Inside an ion source, filament current has to climb from a contact at the base to a pin near the front. This part is the conductor between them, and it also clamps the insulators at both ends.

Heights are from the top of the base's alumina insulator.

- Below: a 10-32 stud stands 8 mm up through the datum. The part screws onto it and is pulled down with about 330 N.
- Above: a stack of insulator, plate and insulator runs from 60 to 77 mm, with a 5.1 mm bore. A 3.2 mm high 10-32 nut tightens on top of it.
- Beyond that nut, the next pin needs 7 mm of 10-32 male thread.
- Current 25 A, at under 4 A/mm².
- Room: 20 mm across.
- High vacuum, about 500 °C, next to a magnet whose field it must not disturb. It must unscrew after long heating, without grease.
- 300 a year.

I turn the rod in one piece from 9.53 mm hexagon bar, so a spanner can hold it anywhere on the hexagon. 304 is nonmagnetic and stands the heat. Gold plating keeps the threads from seizing and helps the contact faces.

The hexagon is 60 mm long and fills the space between the insulators. Its foot is tapped 9.5 mm deep for the 8 mm stud, in a hole drilled to 12 mm. A 1.2 mm cross hole at 10.8 mm lies beyond the thread and the stud's end, so no air is trapped.

The upper stud is 27.2 mm long: 17 for the stack, 3.2 for the nut and 7 for the next pin. Its first 10 mm are plain, inside the stack, and the rest is threaded.

The thread's core, 3.8 mm across, is the smallest section: 25 A / 11.3 mm² = 2.2 A/mm².

The part in CadQuery (millimetres):

```python
"""Cathode rod."""

from math import cos, radians, tan
import cadquery as cq

NO10_D, NO10_DRILL = 4.83, 4.05  # 10-32 thread
LEAD_IN = 0.6  # chamfer that starts a thread or a pin
POINT = 118  # drill point
NUT_H = 3.2
HEIGHT = 164
SOCKET_T = 12.5
PLUG_T = 25
TALL = 5
SHORT = 2.5
ANODE_SUNK = 22
ANODE_H = 21
ANODE_FOOT_H = 5
BACK_T = 9
PLATE_T = 7
ROD_AF, POST_HOLE, POST_THREAD, VENT_D = 9.53, 12, 9.5, 1.2
TIE_STUD = 7
SUPPORT_D = 12.3
PLUG_TOP = SOCKET_T + PLUG_T
ANODE_Z = HEIGHT - ANODE_SUNK - ANODE_H
BACK_TOP = ANODE_Z + ANODE_FOOT_H
PLATE_TOP = BACK_TOP - BACK_T - TALL
PLATE_Z = PLATE_TOP - PLATE_T
CATHODE_ROD_L = PLATE_Z - TALL - PLUG_TOP - SHORT
CATHODE_ROD_STUD = 2 * TALL + PLATE_T + NUT_H + TIE_STUD
POST_VENT_Z = POST_HOLE - VENT_D


def post(length, af):
    """A hexagon post that screws onto a stud like a nut; its blind hole is vented."""
    tip = POST_HOLE + NO10_DRILL / 2 / tan(radians(POINT / 2))
    bore = (
        cq.Workplane("XZ")
        .polyline([
            (0, 0),
            (NO10_D / 2, 0),
            (NO10_D / 2, POST_THREAD),
            (NO10_DRILL / 2, POST_THREAD),
            (NO10_DRILL / 2, POST_HOLE),
            (0, tip),
        ])
        .close()
        .revolve(360, (0, 0), (0, 1))
    )
    vent = (
        cq.Workplane("XZ", origin=(0, 0, POST_VENT_Z))
        .circle(VENT_D / 2)
        .extrude(SUPPORT_D)
    )
    return (
        cq.Workplane("XY")
        .polygon(6, af / cos(radians(30)))
        .extrude(length)
        .cut(bore)
        .cut(vent)
    )


stud = (
    cq.Workplane("XY", origin=(0, 0, CATHODE_ROD_L))
    .circle(NO10_D / 2)
    .extrude(CATHODE_ROD_STUD)
    .faces(">Z")
    .edges()
    .chamfer(LEAD_IN)
)

result = post(CATHODE_ROD_L, ROD_AF).union(stud)
```
